Robots on hire get splashed with coolant and bumped. At the rear end of each large motor sits a delicate encoder, and it needs a cover.

- The motor's end face is eight-sided, 174 mm across flats.
- Four M4 threads lie on a 164 mm circle, opposite the middles of four flats. Their screws have 7 mm heads.
- The encoder is round, 109 mm across, and stands 40 mm above that face, in the middle.
- The motor runs hot, and the cover must not soften or go brittle with oil.
- It carries no load but knocks, and comes off when an encoder is changed.
- Three motors a robot: 1,200 a year.

At 1,200 a year, every year, a mould pays for itself, and one shot gives dome, flange and holes together. PBT with 30% glass fibre stands heat, oil and coolant.

The dome follows the motor's eight sides, 156 mm across, and stands 52 mm high. With 3 mm walls throughout, it leaves 9 mm over the encoder. The sides lean 2° so that the cap leaves the mould. The flange matches the motor's 174 mm outline.

The wall turns into the flange with a 1.5 mm radius outside and 4.5 inside, so the thickness stays even round the bend and a knock finds no sharp corner. The screws stand so close to the dome that their heads would ride on the outer radius. A flat 7.5 mm across is therefore let into it at each 4.5 mm hole.

Under a dry flange, and past the screws, coolant can creep to the encoder. The cap is therefore fitted on a film of neutral-cure silicone flange sealant, spread over the flange's whole seat, 7.7 mm wide at the flats, and under the four screw heads. An anaerobic sealant would stay wet here, as it needs metal on both sides to cure. The film is renewed each time the cap comes off.

CAD program (build123d, mm):

```python
"""Main encoder cap."""

from collections import namedtuple
from math import acos, atan2, cos, hypot, radians, sin, sqrt
from build123d import *

DRAFT = 1.5
CLEARANCE = {4: 4.5, 5: 5.5, 6: 6.6, 8: 9, 10: 11, 12: 13.5, 16: 17.5, 20: 22}
HEAD = {4: (7, 3), 5: (8.5, 4), 6: (10, 5), 8: (13, 6), 10: (16, 8), 12: (18, 10), 16: (24, 14)}  # ISO 4762: head, key
UP = (Align.CENTER, Align.CENTER, Align.MIN)


def spaced(count, first=0):
    return [first + 360 * k / count for k in range(count)]


Motor = namedtuple("Motor", "name square flange length diagonal pilot circle screw shaft reach key end_tap cap cap_height torque amps kg")
MAIN_MOTOR = Motor("Main", 174, 18, 268, 174, 114.3, 200, 12, 35, 70, (10, 8, 36), 10, 156, 52, 40, 40, 39)
CAP_WALL = 3


def ring(place, circle, angles, z=0):
    return [place * Pos(circle / 2 * cos(radians(a)), circle / 2 * sin(radians(a)), z) for a in angles]


def belt(circles):
    """The outline drawn anticlockwise round circles (x, y, r); a negative radius is a hollow."""
    lines = []
    for (x1, y1, r1), (x2, y2, r2) in zip(circles, circles[1:] + circles[:1]):
        a = atan2(y2 - y1, x2 - x1) - acos((r1 - r2) / hypot(x2 - x1, y2 - y1))
        lines.append((Vector(x1 + r1 * cos(a), y1 + r1 * sin(a)), Vector(x2 + r2 * cos(a), y2 + r2 * sin(a))))
    edges = []
    for (a, b), (c, _) in zip(lines, lines[1:] + lines[:1]):
        edges += [Edge.make_line(a, b), Edge.make_tangent_arc(b, (b - a).normalized(), c)]
    return Face(Wire(edges))


def pad(circles, height, r, draft=DRAFT):
    """A drafted cast pad standing on z = 0, its top edge rounded."""
    with BuildPart() as p:
        extrude(belt(circles), height, dir=(0, 0, 1), taper=draft)
        if r:
            fillet(p.faces().sort_by(Axis.Z)[-1].edges(), r)
    return p.part.solid()


CAP_ROOT, CAP_SCREW_SEAT = CAP_WALL / 2, HEAD[4][0] + 0.5  # the fillet between wall and flange, and the flat in it for each screw's head


def octagon(across, r, diagonal=None):
    """Corner circles of an eight-sided outline."""
    a = across / 2 - r
    b = ((diagonal or across) / 2 - r) * sqrt(2) - a
    return [(x, y, r) for x, y in ((a, -b), (a, b), (b, a), (-b, a), (-a, b), (-a, -b), (-b, -a), (b, -a))]


def cap_screws(m, place):
    return ring(place, m.cap + 8, spaced(4), CAP_WALL)


def flanged(m, dome, r):
    """A dome on the cap's flange, which lies under z = 0, with a fillet at its root."""
    with BuildPart() as p:
        add(Pos(0, 0, -CAP_WALL) * pad(octagon(m.square, 5, m.diagonal), CAP_WALL, 0))
        add(dome)
        fillet(p.faces().filter_by(Plane.XY).sort_by(Axis.Z)[1].inner_wires()[0].edges(), r)
    return p.part.solid()


def cap_outside(m):
    return Pos(0, 0, CAP_WALL) * flanged(m, pad(octagon(m.cap, 12), m.cap_height - CAP_WALL, 6, 2), CAP_ROOT)


def cap_inside(m):
    hollow = pad(octagon(m.cap - 2 * CAP_WALL, 12 - CAP_WALL), m.cap_height - CAP_WALL, 6 - CAP_WALL, 2)
    return flanged(m, hollow, CAP_ROOT + CAP_WALL).split(Plane.XY, Keep.TOP)


# The flange and the screw heads seat on a film of silicone flange sealant, which is not drawn
m = MAIN_MOTOR

with BuildPart() as p:
    add(cap_outside(m))
    add(cap_inside(m), mode=Mode.SUBTRACT)
    with Locations(*cap_screws(m, Pos())):
        Hole(CLEARANCE[4] / 2, CAP_WALL)
        Cylinder(CAP_SCREW_SEAT / 2, CAP_ROOT, align=UP, mode=Mode.SUBTRACT)

result = p.part
```
